- Closes the opening through which a small motor is fitted into a robot's wrist, and keeps leather dust out.
- Datum: the wrist's pitch axis. The casting has a flat seat 28 mm from it, with two M3 threads 27 mm to each side, square to the axis. The opening in the middle of the seat is 42 mm square.
- The motor's round end, 28 mm across, stands out to 36 mm from the axis, midway between the threads.
- The wrist swings in a fork 66 mm wide, past a fixed stop 51 mm from the axis.
- The casting round it is a crowned barrel about the pitch axis, 62 mm wide, with a radius of 45 mm in the middle and 43.6 mm at its ends.
- No load but knocks. Painted white like the arm.
- 40 a year.

The cap completes the barrel of the casting, so its top keeps the 45 mm radius and passes the stop with 6 mm to spare. At 62 mm wide it leaves 2 mm to each side of the fork.

Forty a year don't pay for a mould, so it is printed from PA12 powder. That also makes the crowned top free of charge.

A pocket 9 mm deep clears the motor's end, which stands 8 mm above the seat. At 54 x 40 mm it also saves material. The roof is 8 mm thick at the crown and about 3 mm along the pocket's long sides.

Carried down to the seat, the barrel would end in a sharp edge. The cap is cut off at 32.5 mm from the middle instead, where 1 to 3 mm of height remains. The two M3 screws sit in wells and clamp 3 mm of nylon.

CAD program (build123d, mm):

```python
"""Tilt cap."""

from build123d import *

STOCK = 2
TILT_R = 45
TILT_X = 31


def top(z, y=0, x=0):
    return Plane((x, y, z), (1, 0, 0), (0, 0, 1))


TILT_TOP, TILT_BOLTS = 28, [(0, -27), (0, 27)]


def rod(plane, d, z0, z1, points=((0, 0),)):
    """Cylinders square to the plane, one at each point."""
    return [Solid.make_cylinder(d / 2, z1 - z0, Plane(plane.from_local_coords((u, v, z0)), plane.x_dir, plane.z_dir)) for u, v in points]


def oblong(plane, box, r=0):
    """The face of box = (u0, u1, v0, v1) on the plane, with corners of radius r."""
    u0, u1, v0, v1 = box
    with BuildSketch(plane) as outline:
        with Locations(((u0 + u1) / 2, (v0 + v1) / 2)):
            RectangleRounded(u1 - u0, v1 - v0, r) if r else Rectangle(u1 - u0, v1 - v0)
    return outline.sketch.face()


def block(plane, box, z0, z1, r=0):
    return Solid.extrude(oblong(plane.offset(z0), box, r), plane.z_dir * (z1 - z0))


def barrel(r, half):
    """A joint's crowned barrel about X, with stock on both ends."""
    end = half + 3 * STOCK
    with BuildPart() as part:
        with BuildSketch():
            with BuildLine():
                ThreePointArc((-end, r - 2), (0, r), (end, r - 2))
                Polyline((end, r - 2), (end, 0), (-end, 0), (-end, r - 2))
            make_face()
        revolve(axis=Axis.X)
    return part.part


CLEARANCE = {2.5: 2.9, 3: 3.4, 4: 4.5, 5: 5.5, 6: 6.6, 8: 9, 12: 13.5}
HEAD = {2.5: 4.5, 3: 5.5, 4: 7, 5: 8.5, 6: 10, 8: 13, 12: 18}

with BuildPart() as part:
    add(barrel(TILT_R, TILT_X))
    add(block(top(TILT_TOP), (-TILT_X, TILT_X, -32.5, 32.5), 0, 30), mode=Mode.INTERSECT)
    add(block(top(TILT_TOP), (-27, 27, -20, 20), 0, 9, 6), mode=Mode.SUBTRACT)
    add(rod(top(TILT_TOP), CLEARANCE[3], 0, 20, TILT_BOLTS), mode=Mode.SUBTRACT)
    add(rod(top(TILT_TOP), HEAD[3] + 1, 3, 20, TILT_BOLTS), mode=Mode.SUBTRACT)

result = part.part
```
